- Job: holds the removable nose of a drone's pod on its rim. The nose must come off without tools.
- Datum: pod's middle plane x = 0; z upward; seam between nose and pod at z 547.
- Nose: ABS, 1.4 thick, curving inward from about x 75 at the seam to about x 70 at z 560. At each of the two catches on one side, two slits free a tab 25 wide and 20 high, which a finger presses in. At the two opposite, the wall is whole.
- Rim: 4.5 thick below the seam. Its edge is at x 69.03, in a notch 17 wide that leaves 4.5 free toward the middle.
- Load: suction at 36 m/s, taken as half of 794 Pa on 0.07 m², 28 N over four catches, so 7 N each.
- Outdoors, opened at every flight.
- 40 a year.

Seven newtons is little, so a small printed hook is enough, and the nose's own tab can be the spring. PA12 is tough enough for repeated snapping. It prints on its side, so leg and barb lie within the layers and do not peel apart.

The catch is 14 wide, which leaves 1.5 on each side in the notch. Its upper part, 12 high, follows the nose's inner curve less 0.15 for adhesive.

Below it a 2 mm leg passes the rim with 0.03 of play, and a barb reaches 0.8 outward under it, 0.1 clear. The pull acts about 1.4 from the leg's middle: 7 × 1.4 / 9.3 mm³ is about 1 MPa. Pressing the two tabs in by 0.8 frees their barbs, and that side lifts; the two catches opposite then slide out from under the rim. To close, those two are hooked under first. The barb's lower side slopes, so that the tabs' side snaps on when pushed down.

CAD program (OpenSCAD, mm):

```openscad
// Nose catch. Is bonded behind each tab, and opposite it, and hooks under the pod's rim.

$fn = 96;

BOND = 0.15; // bond line
POD_NOSE = 624;
POD_CHORD = 603;
POD_THICK = 176;
POD_EDGE = 2;
POD_SEAM = 547;
POD_WALL = 1.4;
RIM_T = 4.5;
TAB_H = 20;
CATCH_X = 69;
CATCH_W = 14;
CATCH_T = 2;
BARB = 0.8;

// Half thickness and height where the square root of the chord's share is v.
function surface_point(v) = [
    5 * POD_THICK * (0.2969 * v - 0.126 * pow(v, 2) - 0.3516 * pow(v, 4)
        + 0.2843 * pow(v, 6) - 0.1036 * pow(v, 8)) + POD_EDGE / 2 * pow(v, 4),
    POD_NOSE - POD_CHORD * pow(v, 2)
];

// The same point, inset square to the surface.
function foil_point(u, inset = 0) =
    let (d = surface_point(u + 1e-5) - surface_point(u - 1e-5), way = d / norm(d))
    surface_point(u) + [way[1], -way[0]] * inset;

// The pod's +x half, over a stretch of height that holds the whole catch.
module foil_face(inset = 0, first = 0.3, last = 0.4, steps = 48) {
    side = [for (k = [0:steps]) foil_point(first + (last - first) * k / steps, inset)];
    polygon(concat(side, [[0, side[steps][1]], [0, side[0][1]]]));
}

under = POD_SEAM - RIM_T - 0.1;
back = CATCH_X - CATCH_T;
top = POD_SEAM + TAB_H - 7;
corners = [
    [back, under - 5], [back + 1, under - 5],
    [CATCH_X + BARB, under - 0.8], [CATCH_X + BARB, under],
    [CATCH_X, under], [CATCH_X, POD_SEAM + 1],
    [POD_THICK, POD_SEAM + 1], [POD_THICK, top],
    [back - 1.5, top], [back, POD_SEAM + 4]
];

rotate([90, 0, 0])
    linear_extrude(height = CATCH_W, center = true)
        intersection() {
            polygon(corners);
            foil_face(POD_WALL + BOND);
        }
```
